This oil-filled housing at the end of a robot's forearm holds the bend axis of the wrist, which is the datum; heights z run along that axis, and 3,000 are needed a year. The forearm's end face lies 120 mm behind it, with M6 bolts at (y, z) (±30, 62) and (-4, 107.5) and 4 mm dowels at (-43, 68) and (43, 70). Two pinion shafts enter there at (-26.5, 91) and (17.5, 94) in taper bearings of 40 and 35 mm, whose front cups rest 59 mm from the axis; the larger pushes with 2.3 kN. A 60 x 90 x 13 mm crossed roller bearing sits at z 61 to 74, held from below by a seal ring with eight M3 on a 102 mm circle, gears up to 92 mm across turn above it, and a cover with a 95 mm pilot and six M3 on a 102.5 mm circle seats at z 109. The payload is 118 N, centred up to 340 mm ahead of the forearm's face.

Three bearing seats, one square to the other two, have to keep their places to each other, so they belong in one piece. I cast it in A356 in sand, with one core for the gear room, and mill it from three sides: the bearing side, the cover side and the rear.

The outside follows the gears with a 57 mm radius. The 95 mm bore clears the largest gear by 1.5 mm and leaves about 7 mm of wall at the cover's seat for its screws. Both pinion bores are 61 mm deep and end at the cups' shoulders; between them stands 44.1 - 20 - 17.5 = 6.6 mm of metal. Beyond the shoulders, 19 mm holes let the pinions through to the gears.

The body begins at z 60, too close to the lower bolts at z 62. A pad at the rear therefore reaches down to z 54 and gives their threads metal all round. One dowel has a round hole and the other a slot. An oil port opens between the bearings of the smaller pinion.

CAD program (FreeCAD, mm):

```python
"""Wrist gearbox."""

import math
import FreeCAD as App
import Part
from FreeCAD import Vector

X, Z = Vector(1, 0, 0), Vector(0, 0, 1)
FIT = True  # a step of a bore that is finished to IT7 and has a lead-in

FOREARM_L = 700
PITCH = {3: 0.5, 6: 1, 8: 1.25}  # ISO 261 coarse
LEAD_IN = 0.5
STOCK = 3  # on cast faces that are machined
GLAND_DEPTH = 1.15
GLAND_W = 2.1
REGISTER, NIP = 1.5, 0.15  # a seal ring is centred on so much of its crossed roller bearing, and clamps it with this gap to the housing
PORT_SEAT = 16
DOWEL_D, DOWEL_HOLE, DOWEL_SLOT = 4, 7, 6  # diameter; depth of its hole; length of its slot

BEARINGS = {"30202": (15, 35, 11.75), "30203": (17, 40, 13.25)}
PINION_BEARINGS = {"J5": ("30203", 59), "J6": ("30202", 59)}
WRIST_X = 580
SHAFT_AT = {"J5": (-26.5, 91), "J6": (17.5, 94)}  # y, z
WRIST_PLACES, WRIST_DOWELS = [(-30, 62), (30, 62), (-4, 107.5)], [(-43, 68), (43, 70)]
WRIST_R, WRIST_HALF, WRIST_REAR, WRIST_IN, WRIST_LID_Z = 57, 52, WRIST_X - FOREARM_L, 61, 109
WRIST_INNER_LAYERS, WRIST_OUTER_LAYERS = [(60, 2.6), (70, 1.1), (82, 0)], [(82, 0), (94, 0.5), (104, 1.3), (112, 3.4), (117, 8)]  # z, inset
WRIST_FOOT = (24, 84, 54)  # length, width and z of the pad that takes the two lower wrist bolts
WRIST_INLET = Vector(-78, SHAFT_AT["J6"][0], 66)  # between the bearings of the J6 pinion
WRIST_FACE = WRIST_IN + REGISTER + NIP


def face_gland(d, nip=0):
    """The first step of a bore, which holds an O-ring round a pilot or a bearing."""
    return d + 2 * GLAND_W, GLAND_DEPTH - nip


def bolt_circle(z, diameter, count, first=0):
    angles = [math.radians(first + 360 * k / count) for k in range(count)]
    return [Vector(diameter / 2 * math.cos(a), diameter / 2 * math.sin(a), z) for a in angles]


def hull_path(circles):
    """Where a band round circles (u, v, radius), taken anticlockwise, meets each, passes its middle, and leaves it."""
    leave = [math.atan2(b[1] - a[1], b[0] - a[0]) - math.acos((a[2] - b[2]) / math.dist(a[:2], b[:2])) for a, b in zip(circles, [*circles[1:], circles[0]])]
    arcs = []
    for k, (u, v, radius) in enumerate(circles):
        wrap = (leave[k] - leave[k - 1]) % math.tau
        arcs.append([(u + radius * math.cos(leave[k - 1] + wrap * t), v + radius * math.sin(leave[k - 1] + wrap * t)) for t in (0, 0.5, 1)])
    return arcs


def hull(z, circles):
    """A section of arcs and their tangents."""
    arcs = [[Vector(u, v, z) for u, v in arc] for arc in hull_path(circles)]
    edges = []
    for arc, following in zip(arcs, [*arcs[1:], arcs[0]]):
        edges.append(Part.Arc(*arc).toShape())
        edges.append(Part.LineSegment(arc[2], following[0]).toShape())
    return Part.Wire(edges)


def oblong(u0, u1, v0, v1, radius):
    return [(u1 - radius, v1 - radius, radius), (u0 + radius, v1 - radius, radius), (u0 + radius, v0 + radius, radius), (u1 - radius, v0 + radius, radius)]


def tapered(z, circles, height, taper):
    """A block on the hull of circles that narrows upwards by the taper."""
    inset = height * math.tan(math.radians(taper))
    top = [(u, v, radius - inset) for u, v, radius in circles]
    return Part.makeLoft([hull(z, circles), hull(z + height, top)], True, True)


def tap(d, depth):
    """Diameters and depths of a tapped hole, from its mouth."""
    return [(d, depth), (d - PITCH[d], depth + 2 * PITCH[d])]


def bore(way, at, steps):
    """A cutter that opens along way, with steps (diameter, depth[, FIT]) from its mouth."""
    line, top = [(0, 0)], 0
    for d, depth, *fit in steps:
        line += [(d / 2 + LEAD_IN, -top), (d / 2, -top - LEAD_IN)] if fit else [(d / 2, -top)]
        line.append((d / 2, -depth))
        top = depth
    line += [(0, -top), (0, 0)]
    outline = Part.makePolygon([Vector(r, 0, z) for r, z in line])
    cutter = Part.Face(outline).revolve(Vector(0, 0, 0), Z, 360)
    cutter.Placement = App.Placement(at, App.Rotation(Z, way))
    return cutter


def wrist_box_skin():
    shells = []
    for layers in (WRIST_INNER_LAYERS, WRIST_OUTER_LAYERS):
        sections = [hull(z, [(0, 0, WRIST_R - inset), *((WRIST_REAR - 20, s * (WRIST_HALF - 16), 15 - inset) for s in (1, -1))]) for z, inset in layers]
        shells.append(Part.makeLoft(sections, True, False, False, 8))
    length, width, z = WRIST_FOOT
    middle = WRIST_REAR - STOCK
    foot = tapered(z, oblong(middle - length, middle + length, -width / 2, width / 2, 6), 8, -10)
    skin = shells[0].fuse(shells[1]).fuse(foot).removeSplitter()
    skin = skin.cut(Part.makeBox(40, 140, 80, Vector(WRIST_REAR - 40, -70, 50)))
    # lightening pocket
    pocket = tapered(WRIST_INNER_LAYERS[0][0], oblong(WRIST_INLET.x - 17, WRIST_INLET.x + 17, -38, 38, 10), 6, 15)
    return skin.cut(pocket)


# bearing side
cutters = [
    bore(-Z, Vector(0, 0, WRIST_FACE - STOCK), [(2 * WRIST_R, STOCK)]),
    bore(-Z, Vector(0, 0, WRIST_FACE), [face_gland(90, NIP), (90, 13 - REGISTER - NIP, FIT), (81, 18)]),
    bore(-Z, WRIST_INLET, [(PORT_SEAT, 1.6), *tap(8, 12)]),
]
cutters += [bore(-Z, at, tap(3, 8)) for at in bolt_circle(WRIST_FACE, 102, 8, 22.5)]

# cover side
cutters.append(bore(Z, Vector(0, 0, 118), [(113, 118 - WRIST_LID_Z), (95, 41, FIT)]))
cutters += [bore(Z, at, tap(3, 8)) for at in bolt_circle(WRIST_LID_Z, 102.5, 6)]

# rear
for name, (y, z) in SHAFT_AT.items():
    size, near = PINION_BEARINGS[name]
    d = BEARINGS[size][1]
    depth = -WRIST_REAR - near
    cutters.append(bore(-X, Vector(WRIST_REAR, y, z), [face_gland(d), (d, depth, FIT), (d - 10, depth + 1), (19, 62 + 33)]))
cutters += [bore(-X, Vector(WRIST_REAR, y, z), tap(6, 15)) for y, z in WRIST_PLACES]

hole, slot = [Vector(WRIST_REAR, y, z) for y, z in WRIST_DOWELS]
cutters.append(bore(-X, hole, [(DOWEL_D, DOWEL_HOLE), (DOWEL_D - 0.2, DOWEL_HOLE + 1)]))

# The slot points at the dowel that locates the piece, so that their distance may scatter
along = (hole - slot).normalize() * ((DOWEL_SLOT - DOWEL_D) / 2)
mouth = hull(0, [(end.y, end.z, DOWEL_D / 2) for end in (slot + along, slot - along)])
dowel_slot = Part.Face(mouth).extrude(Vector(0, 0, DOWEL_HOLE))
dowel_slot.Placement = App.Placement(Vector(WRIST_REAR, 0, 0), App.Rotation(Vector(1, 1, 1), 120))  # x, y, z to y, z, x
cutters.append(dowel_slot)

box = wrist_box_skin()
for cutter in cutters:
    box = box.cut(cutter)

result = box.removeSplitter()
Part.show(result)
```
